We need the motor gear for the swivel axis of a robot, one per machine and 500 a year.

Measure along the axis from the shoulder of the motor's shaft. The shaft is 35 mm thick and 66 mm long, with a 10 x 8 mm key and an M8 thread in its end. A lip seal with a 60 mm bore surrounds the axis from 1 to 9 mm, and the passage beyond it is 64 mm wide. The mating wheel has 105 teeth of module 2.5, lies between 86 and 116 mm, and has its axis 157.5 mm away.

The motor gives 28 N m steady and 71 N m at peak, and turns at up to 3,300 rpm. Grease fills the space below the seal. The gear has to go in and come out with the motor, through the seal's seat.

The centre distance calls for 21 teeth, and so a tip diameter of 57.5 mm. That is smaller than the seal's 60 mm, so the gear passes through the seal and the motor comes out in one lift.

One piece does three jobs. The first 64 mm is a 60 mm hub, ground as the seal's track, over the keyed 35 mm bore. A neck of 45 mm follows, just below the tooth roots, so the hob can run out. The teeth stand from 84 to 118 mm, 2 mm past the wheel on either side.

An M8 screw down the middle pulls the gear against the shaft's shoulder. Its head sits in a recess in the end face.

The keyway stops at 50 mm, partway down the bore, where a slotting tool would have nowhere to run out. So the bore has a groove there, 44 mm in diameter and from 50 to 55 mm. The keyway's corners reach 42.8 mm across, and 43.2 mm if it is cut 0.2 mm deep, so the tool runs clear. That leaves 8 mm of hub around the groove.

At 71 N m the teeth carry 2.7 kN, with about 110 MPa at their roots. The seal's track runs at 10 m/s. Both want a hard surface, so I use 16MnCr5, case-hardened and ground.

CAD program (CadQuery, mm):

```python
"""Swivel pinion."""

import math
import cadquery as cq

BACKLASH = 0.14
KEY_WIDTH, KEY_HEIGHT, KEY_SUNK = 10, 8, 5
MODULE, TEETH, START, END = 2.5, 21, 84, 118


def sin(angle):
    return math.sin(math.radians(angle))


def cos(angle):
    return math.cos(math.radians(angle))


def tan(angle):
    return math.tan(math.radians(angle))


def keyway_reach(shaft):
    return shaft / 2 - KEY_SUNK + KEY_HEIGHT + 0.3


def half_gap(module, teeth, radius):
    """Half the angle between two involute teeth of 20 degrees, at a radius."""
    pitch = module * teeth / 2
    pressure = math.acos(min(pitch * cos(20) / radius, 1))
    return math.degrees((math.pi * module / 2 + BACKLASH) / (2 * pitch) - tan(20) + math.radians(20) + math.tan(pressure) - pressure)


def tip_diameter(module, teeth):
    return module * (teeth + 2)


def spur_gaps(module, teeth, start, end):
    """The gaps between the teeth; a tooth stands on x."""
    pitch = module * teeth / 2
    root = pitch - 1.25 * module
    radii = [root, max(pitch * cos(20), root + 0.3), pitch + 0.1 * module, pitch + 1.05 * module]
    left, right = [[(r * cos(half_gap(module, teeth, r)), side * r * sin(half_gap(module, teeth, r))) for r in radii] for side in (1, -1)]
    gap = (
        cq.Workplane("XY", origin=(0, 0, start - 1))
        .moveTo(*left[1])
        .lineTo(*left[0])
        .lineTo(*right[0])
        .lineTo(*right[1])
        .threePointArc(right[2], right[3])
        .lineTo(pitch + 2 * module, 0)
        .lineTo(*left[3])
        .threePointArc(left[2], left[1])
        .close()
        .extrude(end - start + 2)
        .val()
    )
    return (
        cq.Workplane("XY")
        .polarArray(0, 180 / teeth, 360, teeth)
        .eachpoint(lambda place: gap.moved(place))
    )


tip = tip_diameter(MODULE, TEETH)
# diameters and heights
outside = [(58, 0), (60, 1), (60, 63), (58, 64), (45, 64), (45, START),
           (tip, START), (tip, END - 0.5), (tip - 1, END)]
inside = [(36, 0), (35, 0.5), (35, 50), (44, 50), (44, 55), (35, 55),  # the keyway's slotting tool runs out in this groove
          (35, 68), (16, 68), (16, 72), (9, 72), (9, 109), (16, 109), (16, 118)]

pinion = (
    cq.Workplane("XZ")
    .polyline([(d / 2, z) for d, z in outside + inside[::-1]])
    .close()
    .revolve(360, (0, 0, 0), (0, 1, 0))
    .cut(spur_gaps(MODULE, TEETH, START, END))
)

keyway = cq.Workplane("XY").box(keyway_reach(35), KEY_WIDTH, 50, centered=(False, True, False))

result = pinion.cut(keyway)
```
